- Sliding jaw of a gripper for microplates. One runs on each side of a central palm, and both should be the same part.
- Datum: the axis of a 5 x 1 mm lead screw, at the palm's side face. Distances along the screw count outward.
- Two fixed, ground steel rods, 6 mm, run parallel to the screw, level with it and 21 mm to either side. They end 44 mm out.
- The jaw slides 32 mm outward from contact with the palm. A brass nut, knurled to 10.09 mm and 8 long, drives it; with the jaw shut, the nut lies 2 to 10 mm out.
- An 8 mm collar on the screw, 42 to 44 mm out, stops the nut.
- A steel finger, 3 thick, mounts with its inner face 23 mm out when shut. Its M3 holes are 11 mm to either side of the screw.
- Grip: 15 N, 63 mm sideways from the screw and 20 mm below it.
- Room: 12.8 above the screw, up to the screw heads under the link that the palm folds beneath; 13 below.
- 400 a year, running without grease.

The jaw slides dry on steel rods, so it is milled from acetal, which is its own bearing. The block is 58 x 20 x 23 mm and symmetrical above and below the screw; turned over, it serves the other side.

The rod bores are 6.05. The grip acts 63 mm beside the screw and 20 below it, 66 mm away in all, and twists the jaw with 15 x 66 = 990 N mm. Fully open, only 12 mm of each bore is still on its rod. The rod presses one way toward one end and the other way toward the other, and the two forces lie about two thirds of that length apart, 8 mm, so each is about 990 / 8 / 2 = 62 N. That is some 1.7 MPa on acetal on average, and 3.4 at the ends, but it is the weakest position.

The nut is pressed into a 10 mm bore from outside, down to a 2 mm floor. Closing pulls it against that floor, not out of its fit. The rest of the bore stays open for the collar. Two M3 threads, 8.5 deep, hold the finger.

The part in FreeCAD (millimetres):

```python
"""Jaw."""

import FreeCAD as App
import Part
from FreeCAD import Vector

JAW_SCREW_X = 75
JAW_RODS_X = (54, 96)
JAW_Z = -12
JAW_Y = (14, 37)
JAW_NUT_Y = (16, 24)
FINGER_SCREWS = [(64, JAW_Z), (86, JAW_Z)]
PITCH = {2: 0.4, 2.5: 0.45, 3: 0.5, 4: 0.7, 5: 0.8, 6: 1, 8: 1.25, 10: 1.5}
DOWN = Vector(0, -1, 0)


def drill(part, start, end, d, xs):
    """Plain holes from start down to end along y."""
    for x in xs:
        part = part.cut(Part.makeCylinder(d / 2, start - end, Vector(x, start, 0), DOWN))
    return part


def tap(part, start, end, size, xs):
    """Blind threads from start to end, with the core hole three pitches deeper."""
    part = drill(part, start, end, size, xs)
    return drill(part, start, end - 3 * PITCH[size], size - PITCH[size], xs)


def seat(part, start, end, d, xs, lead=0.3):
    """Fitted bores with a lead-in at start."""
    part = drill(part, start, end, d, xs)
    for x in xs:
        part = part.cut(Part.makeCone(d / 2 + lead, d / 2, lead, Vector(x, start, 0), DOWN))
    return part


def make_jaw():
    """Counts z from the screw's axis, so that it serves on both sides; x from the wrist, 75 from that axis; and y from the palm's middle, 12 inside its side face.
    It is drawn 2 open."""
    length = JAW_RODS_X[1] - JAW_RODS_X[0] + 16
    part = Part.makeBox(length, JAW_Y[1] - JAW_Y[0], 20, Vector(JAW_RODS_X[0] - 8, JAW_Y[0], -10))
    part = part.makeFillet(2, [e for e in part.Edges if e.BoundBox.YLength > 1])
    part = seat(part, JAW_Y[1], JAW_NUT_Y[0], 10, [JAW_SCREW_X])  # the nut grips against its floor
    part = drill(part, JAW_NUT_Y[0], JAW_Y[0], 6.5, [JAW_SCREW_X])
    part = seat(part, JAW_Y[1], JAW_Y[0], 6.05, JAW_RODS_X)
    part = tap(part, JAW_Y[1], JAW_Y[1] - 8.5, 3, [x for x, _ in FINGER_SCREWS])
    return part


result = make_jaw()
Part.show(result)
```
